- The part holds a magnetic read head, 45 g, beside a turning ring.
- Datum: the underside of a 3 mm deck, and the ring's upright axis.
- Deck: two 5 mm holes, 58 mm from the axis and 14 mm to each side, for M4 × 10 screws from above.
- Read head: its flat top must lie 50 mm below the deck and parallel to it. Two M3 screws come up through it on the same two lines and reach 5.5 mm above that top.
- Setting: during assembly the read head is pushed toward the axis until it touches a fixed housing, 82 mm across; that gives its 0.25 mm gap. The holder must move with it and then stay.
- The housing's wall is 17 mm from the screw line.
- Vibration from a small belt drive; clean indoor air.
- 50 a year.

What matters here is parallel ends at a set distance. Bent sheet could carry 45 g, but its two faces would follow the accuracy of the bends, and it could shake. I take a block of 40 × 20 mm 6061 bar and mill both ends parallel, 50 mm apart.

The 20 mm side points at the axis, which leaves 7 mm to the housing, room to slide for the setting. The 40 mm side holds both screw lines at ±14 mm, with 6 mm from each line to the edge.

The top has two M4 threads and the bottom two M3 threads, all with 10 mm of full thread. The M4 screws use 7 mm of theirs after the deck. No slot is needed in the block: the deck's 5 mm holes already let it shift by 0.5 mm each way before the screws are tightened.

CAD program (build123d, mm):

```python
"""Encoder hanger.

z = 0 is the lower end, on the read head; the deck's underside is at z = 50, and the ring's axis at x = 58, y = 0.
"""

from collections import namedtuple
from build123d import *

UP = (Align.CENTER, Align.CENTER, Align.MIN)
DOWN = (Align.CENTER, Align.CENTER, Align.MAX)
SIDES = (1, -1)
PITCH = {3: 0.5, 4: 0.7, 5: 0.8, 6: 1, 8: 1.25}  # ISO 261 coarse threads
LEAD_IN = 0.5
BAR = 20  # the block's side that points at the axis
HEAD_DECK_Z = 1101
ENCODER_Z = 1037
READER_H, READER_SCREW = 14, (58, 14)
HANGER_W = 40
HANGER_L = HEAD_DECK_Z - ENCODER_Z - READER_H
Bore = namedtuple("Bore", "kind d depth at")


def bores(kind, d, depth, face, spots=((0, 0),)):
    """Drilled, reamed or tapped holes at spots of a face."""
    return [Bore(kind, d, depth, face * Pos(*spot)) for spot in spots]


def drill_for(bore):
    """Diameter and depth of the drill that starts a hole."""
    if bore.kind == "tap":
        return round(bore.d - PITCH[bore.d], 1), bore.depth + 3 * PITCH[bore.d]
    return (bore.d - 0.2, bore.depth) if bore.kind == "ream" else (bore.d, bore.depth)


def sink(places, d, depth):
    """A flat-bottomed hole under each place, in the part being built."""
    with Locations(*places):
        Cylinder(d / 2, depth, align=DOWN, mode=Mode.SUBTRACT)


def drill(holes):
    """Cuts a table of holes in the part being built."""
    for kind, d, depth in dict.fromkeys(hole[:3] for hole in holes):
        alike = [hole for hole in holes if hole[:3] == (kind, d, depth)]
        mouths = [hole.at for hole in alike]
        sink(mouths, d, depth)
        if kind == "tap":
            sink(mouths, *drill_for(alike[0]))
        if kind == "ream":
            with Locations(*mouths):
                Cone(d / 2, d / 2 + LEAD_IN, LEAD_IN, align=DOWN, mode=Mode.SUBTRACT)


def top(z):
    return Pos(0, 0, z)


def under(z):
    """A face that looks down, with spots (-x, y)."""
    return Pos(0, 0, z) * Rot(0, 180, 0)


HANGER_SPOTS = [(-READER_SCREW[0], s * READER_SCREW[1]) for s in SIDES]
HANGER_BORES = [hole for d, face in ((4, top(HANGER_L)), (3, under(0))) for hole in bores("tap", d, 10, face, [(0, y) for _, y in HANGER_SPOTS])]

with BuildPart() as hanger:
    Box(BAR, HANGER_W, HANGER_L, align=UP)
    drill(HANGER_BORES)

result = hanger.part
```
